An energy chain carries leads between the floor of a robot and a deck that rises 60 mm. Both chain ends need the same kind of holder: one stands on the floor, the other hangs upside down from the deck. Take the mounting surface and the chain's end face as datums.

The chain is 27 mm wide and its end piece 20 mm long, with two M4 inserts side by side, 14 mm apart and 95 mm from the mounting surface. The surface has two M4 threads, also 14 mm apart, 18 mm behind the chain's end face, on the side away from the chain. The moving chain pulls only lightly, but a fitter may push at the chain's inserts with 30 N. Quantity is 1,000 a year, two in each robot.

One fold joins two faces at right angles, so this is an L cut by laser and bent from 3.04 mm S235. The same piece serves floor and deck, because both its hole pairs are symmetric about the centre line.

It is 27 mm wide like the chain, so nothing sticks out beside the links. The upright is 105 mm tall, which covers the whole 20 mm chain end with the screws at its middle. The 26 mm foot points away from the chain, so a key reaches its screws with the chain in place.

A 30 N push 95 mm up bends the foot with 2.85 N m. At the screw line two 4.5 mm holes leave 18 mm of width, and 2,850 / (18 × 3.04² / 6) is about 103 MPa, well inside what S235 stands. The holes are plain clearance for M4, since the threads are in the neighbours. Powder coat protects it.

The part in build123d (millimetres):

```python
"""Chain bracket."""

import math
from build123d import *

def polar(radius, angle):
    return radius * math.cos(math.radians(angle)), radius * math.sin(math.radians(angle))


def circle_of(count, diameter, start=0, at=(0, 0)):
    return [(at[0] + x, at[1] + y) for x, y in (polar(diameter / 2, start + 360 * k / count) for k in range(count))]


STRIP_T = 3.04
CLEAR = {3: 3.4, 4: 4.5, 5: 5.5, 6: 6.6, 8: 9, 10: 11}
CHAIN_OUTSIDE = (15, 27)
CHAIN_END_L = 20
CHAIN_SCREW_PITCH = 14
CHAIN_BRACKET_H, CHAIN_BRACKET_FOOT, CHAIN_FOOT_SCREW = 105, 26, 18


def holes(points, d, plane=Plane.XY, reach=400):
    """Through holes square to a plane."""
    with Locations(plane), Locations(*points):
        Cylinder(d / 2, reach, mode=Mode.SUBTRACT)


def folded(points, thickness, z0, z1):
    """A sheet whose middle runs through the points, bent to an inside radius of one thickness."""
    with BuildSketch(Plane.XY.offset(z0), mode=Mode.PRIVATE) as section:
        with BuildLine():
            FilletPolyline(*points, radius=1.5 * thickness)
        trace(line_width=thickness)
    extrude(section.sketch, amount=z1 - z0, dir=(0, 0, 1))


CHAIN_FOLD = [(-CHAIN_BRACKET_FOOT, STRIP_T / 2), (-STRIP_T / 2, STRIP_T / 2), (-STRIP_T / 2, CHAIN_BRACKET_H)]
CHAIN_END_SCREWS = circle_of(2, CHAIN_SCREW_PITCH, 90, (CHAIN_BRACKET_H - CHAIN_END_L / 2, 0))

with BuildPart() as bracket:
    folded(CHAIN_FOLD, STRIP_T, -CHAIN_OUTSIDE[1] / 2, CHAIN_OUTSIDE[1] / 2)
    holes(circle_of(2, CHAIN_SCREW_PITCH, 90, (-CHAIN_FOOT_SCREW, 0)), CLEAR[4], Plane.XZ)
    holes(CHAIN_END_SCREWS, CLEAR[4], Plane.YZ)

result = bracket.part
```
